- This part carries a gripper head of about 50 g and lets it give way 2 mm upward into a fixed shank. Vacuum air passes through it.
- Datum: the shoulder it stands on in the head; heights upward in mm.
- Head: socket 6.5 dia., 6 deep. Below the shoulder lie an O-ring 3.5 x 1 in a gland 5.1 dia. x 1.3, then a port 3.7 dia. An M2.5 set screw comes from the side at 2.6, its tip 2.85 from the axis.
- Shank at rest: lower face at 8.3; bore 6.5 to 19.5, then 4.4 to 26.5.
- Cross pin 2.02 dia. at 21.5, parallel to the set screw, fixed in the shank; it must limit the travel and hold the angle.
- Spring 6.1 outside, 5.1 inside, 6.5 long at rest, pressing down from 19.5.
- Loads: spring 3.3 to 4.5 N; 100 N upward in a crash.
- Air must be throttled to slow the jaws.
- Yearly need: 200.

Two guides far apart keep the head from rocking, so the stem has a 6.485 mm neck and a 4.385 mm crown, ground in one holding. The step between them, at 13.0, carries the spring.

Two slots through the crown, 4.02 long, give the 2.02 mm pin its 2 mm of travel. They are 0.1 wider than the pin, so a pin slightly off the axis does not bind; at rest the spring seats it in their round ends. In a crash the slot ends bear 100 / (2 x 0.69 x 2.02) = 36 MPa.

I turn it from tempered 42CrMo4 and mill the slots and the set screw's notch in one set-up. Only the neck is hardened, because heat would move the slots. The steel is blackened.

The 3 mm bore lets air pass both sides of the pin and ends in a 0.8 mm throttle in the foot. A grease groove at 10.3 stays inside the shank over the whole travel.

CAD program (build123d, mm):

```python
"""Stem."""

import math
from build123d import *

TIGHT = 0.02  # press fits of pins, rods and bushes, onto the shaft
LEAD = 0.3  # lead-in of bores and spigots
BREAK = 0.15  # broken edges and the lead-in of small holes
DOWEL_D = 2
CUSHION = 2  # the head gives way upward when it sets a part down
CROSS_PIN_Z = 13.2
CROSS_PIN_D = DOWEL_D + TIGHT
NECK_D, NECK_BARE = 6.5, 2.3
GUIDE_DEPTH = 11.2  # the cushion spring bears on this shoulder, below the cross pin
CROWN_D = 4.4
STEM_PLAY, STEM_TOP = 0.015, 24.3
SLOT_PLAY = 0.1  # room for a pin that lies off the axis; the spring seats the pin in the slots' round ends, which sets the head's angle
GREASE_Z, GREASE_W, GREASE_DEPTH = 10.3, 0.8, 0.15  # a groove that stays inside the shank and stores PTFE grease; the crown's grinding relief is like it
STEM_BORE, STEM_FLOOR = 3, 1
THROTTLE_D = 0.8  # holds the opening jaws to 0.2 m/s
NIPPLE_D, NIPPLE_L = 3.5, 1.8
NOTCH_W, NOTCH_AT = 3, 2.85  # the set screw's flat: its width, and its distance from the axis
CUSHION_SPRING = {"wire": 0.5, "outer": 6.1, "active_coils": 5, "free_length": 11.8, "fitted_length": 6.5}
RIB_TOP = 14
SET_SCREW_Z = 10.6
SOCKET_DEPTH = 6
FINGER_TIP = -16
AXIS_Z = -FINGER_TIP
SOCKET_Z = RIB_TOP - SOCKET_DEPTH
STEM_Z = AXIS_Z + SOCKET_Z
SHANK_Z = AXIS_Z + RIB_TOP + NECK_BARE
SLOT_MIDDLE = SHANK_Z + CROSS_PIN_Z - STEM_Z - CUSHION / 2
SLOT_L, SLOT_W = CUSHION + CROSS_PIN_D, CROSS_PIN_D + SLOT_PLAY
SPRING_STEP = SHANK_Z + GUIDE_DEPTH - STEM_Z - CUSHION_SPRING["fitted_length"]


def drill_point(d, angle=140):
    return d / 2 / math.tan(math.radians(angle / 2))


def across(y):
    """The plane square to the jaws' travel at y; it looks toward -y."""
    return Plane.XZ.offset(-y)


neck, crown = (NECK_D - STEM_PLAY) / 2, (CROWN_D - STEM_PLAY) / 2
with BuildPart() as stem:
    with BuildSketch(Plane.XZ):
        Polygon((THROTTLE_D / 2, -NIPPLE_L), (NIPPLE_D / 2 - LEAD, -NIPPLE_L), (NIPPLE_D / 2, 2 * LEAD - NIPPLE_L), (NIPPLE_D / 2, 0), (neck - LEAD, 0), (neck, LEAD),
                (neck, SPRING_STEP - BREAK), (neck - BREAK, SPRING_STEP), (crown, SPRING_STEP), (crown, STEM_TOP - BREAK), (crown - BREAK, STEM_TOP),
                (STEM_BORE / 2, STEM_TOP), (STEM_BORE / 2, STEM_FLOOR), (THROTTLE_D / 2, STEM_FLOOR - drill_point(STEM_BORE - THROTTLE_D)), align=None)
        with Locations((neck - GREASE_DEPTH, GREASE_Z), (crown - GREASE_DEPTH, SPRING_STEP)):
            Rectangle(2 * GREASE_DEPTH, GREASE_W, align=Align.MIN, mode=Mode.SUBTRACT)
    revolve(axis=Axis.Z)
    with BuildSketch(across(0)), Locations((0, SLOT_MIDDLE)):  # the cross pin's slots
        SlotOverall(SLOT_L, SLOT_W, rotation=90)
    extrude(amount=NECK_D, both=True, mode=Mode.SUBTRACT)
    with BuildSketch(across(-NOTCH_AT)), Locations((0, SET_SCREW_Z - SOCKET_Z)):
        Rectangle(NECK_D, NOTCH_W)
    extrude(amount=NECK_D, mode=Mode.SUBTRACT)

result = stem.part
```
